Two steel rods run under the robot's boom and stiffen it against the elbow actuator's pull. They are 20 mm thick and nearly 600 mm long, so they could bow. Three bands along the boom must hold them to its tube; that makes 75 a year, all alike.

Datum is the tube's axis, y left, z up. The tube is 60 mm square with rounded corners, stands on one corner, and varies by some tenths as rolled. The rods lie at y ±26, z −72. Steadying them takes about 440 N sideways, 2% of the actuator's 22 kN.

Each band slides on from the tube's end and must then stay where it is put. On the right an actuator works beyond y −66. One band also carries a cable clip with an M4 screw, on the upper right.

A closed ring round tube and rods needs no joint, because it slides on from the end. It is laser cut from 20 mm 6061 plate. That thickness gives the rods a fair length of bore and leaves room for a thread in the edge.

The square opening is turned by 45° and measures 60.8 mm, which is 0.8 mm more than the tube, for its rolling tolerance. The wall along its upper sides is about 9 mm. The rods pass through 20.5 mm holes with nearly 7 mm of metal outside them, ample for 440 N. At its widest the band reaches y = ±56 before its corners are rounded, so it clears the actuator by 10 mm.

An M6 thread enters from the right edge and meets the nearer rod. One screw there locks the band in place. All three bands get the M4 hole on the upper right slope, so that there is only one piece to make and stock.

The model, in build123d:

```python
"""Boom band, drawn flat on the tube's axis: x points left (the brief's y), y up (the brief's z) and z forward along the tube."""

import math
from build123d import *

TUBE_PLAY = 0.6  # play for square tube as it is rolled
OUTER = 60
TIE_Z = -72
TIE_D = 20
TIE_RODS = [(-26, TIE_Z), (26, TIE_Z)]
BAND_T = 20
BAND_R = 56
BAND_W = 86
BAND_CLIP = Plane((-BAND_R / 2, BAND_R / 2, BAND_T / 2), (0, 0, -1), (-1, 1, 0)).location


def outline(*corners):
    """A polygon; a third number rounds that corner."""
    with BuildSketch() as s:
        Polygon(*[c[:2] for c in corners], align=None)
        for r in sorted({c[2] for c in corners if len(c) > 2}):
            fillet([v for v in s.vertices() if any(c[2:] == (r,) and math.dist(c[:2], (v.X, v.Y)) < 1e-4 for c in corners)], r)
    return s.sketch


def disc(d, *centres):
    with BuildSketch() as s:
        with Locations(*(centres or [(0, 0)])):
            Circle(d / 2)
    return s.sketch


def oblong(w, h, r=0, at=(0, 0), turn=0):
    with BuildSketch() as s:
        with Locations(at):
            RectangleRounded(w, h, r, rotation=turn) if r else Rectangle(w, h, rotation=turn)
    return s.sketch


ACROSS = {"z": (Plane.XY, Vector(0, 0, 1)), "y": (Plane.XZ, Vector(0, 1, 0)), "x": (Plane.YZ, Vector(1, 0, 0))}


def pad(sketch, start, end, on="z", mode=Mode.ADD):
    plane, way = ACROSS[on]
    extrude(Pos(way * start) * (plane * sketch), abs(end - start), dir=way * math.copysign(1, end - start), mode=mode)


def pocket(sketch, start, end, on="z"):
    pad(sketch, start, end, on, Mode.SUBTRACT)


def holes(d, centres, start, end, on="z"):
    pocket(disc(d, *centres), start, end, on)


w = BAND_W / 2
with BuildPart() as part:
    pad(outline((0, BAND_R, 12), (-BAND_R, 0, 12), (-w, w - BAND_R, 8), (-w, TIE_Z - 17, 12), (w, TIE_Z - 17, 12), (w, w - BAND_R, 8), (BAND_R, 0, 12)), 0, BAND_T)
    pocket(oblong(OUTER + TUBE_PLAY + 0.2, OUTER + TUBE_PLAY + 0.2, 4, turn=45), 0, BAND_T)
    holes(TIE_D + 0.5, TIE_RODS, 0, BAND_T)
    holes(6, [(TIE_Z, BAND_T / 2)], -w, TIE_RODS[0][0], "x")
    with Locations(BAND_CLIP):
        Hole(2, 10)

result = part.part
```
